When we press a drone motor's 6 mm shaft through its two bearings, the upper inner ring has nothing behind it and the balls take the force. Design what goes between the inner rings.

Zero is the upper face of the lower bearing; the upper bearing starts at 11.5 mm. Both inner rings are 6 mm in bore and 8.9 mm outside. A 6061 aluminium sleeve, 12.5 mm in bore and 11.5 ±0.01 mm long, already separates the outer rings and stands still. Your part is dropped in loose before the second bearing closes the space, and the shaft, with 0.4 mm end chamfers, must then find its way through. Pressing takes up to 1.1 kN. Afterwards the part turns with the shaft at up to 5,770 rpm. Yearly need: 800.

Length matters most here. The part is 11.5 ±0.01 mm, like the sleeve around it, and of the same 6061 aluminium, so both grow alike with heat and the bearings keep their play.

Its ends are 8.5 mm across, so they touch only the 8.9 mm inner rings. The bore is 6.1 mm with 0.4 mm lead-ins, leaving an end face of 19 mm². The pressing force gives 1,100 / 19.4 = 57 MPa, against about 240 MPa yield.

A loose plain sleeve could lie too far off centre for the shaft to enter. A rib in the middle, 11.8 mm across and 3.5 mm long, keeps it within 0.35 mm of the outer sleeve's axis, and the chamfers take up the rest. The same 0.35 mm is the running clearance.

It is turned with bore, rib and one end in one chucking, then faced to length.

CAD program (CadQuery, mm):

```python
"""Shaft spacer. It backs the upper inner ring on the lower one, so no ball bears the force that presses the shaft in. Until then its rib centres it in the bearing spacer."""

import cadquery as cq

LEAD_IN = 0.4
BEARING_W = 5
BEARING_ZS = (15, 31.5)
SPACER_Z = BEARING_ZS[0] + BEARING_W
SPACER_L = BEARING_ZS[1] - SPACER_Z
SHAFT_SPACER_D, SHAFT_SPACER_BORE, SHAFT_SPACER_RIB_D, SHAFT_SPACER_NECK = 8.5, 6.1, 11.8, 4

rib_w = SPACER_L - 2 * SHAFT_SPACER_NECK
result = (
    cq.Workplane("XY")
    .circle(SHAFT_SPACER_D / 2)
    .extrude(SPACER_L)
    .union(cq.Workplane("XY", origin=(0, 0, SHAFT_SPACER_NECK)).circle(SHAFT_SPACER_RIB_D / 2).extrude(rib_w))
    .faces(">Z")
    .workplane(origin=(0, 0, 0))
    .hole(SHAFT_SPACER_BORE)
    # A lead-in at each mouth.
    .faces("<Z or >Z")
    .edges(cq.selectors.RadiusNthSelector(0))
    .chamfer(LEAD_IN)
)
```
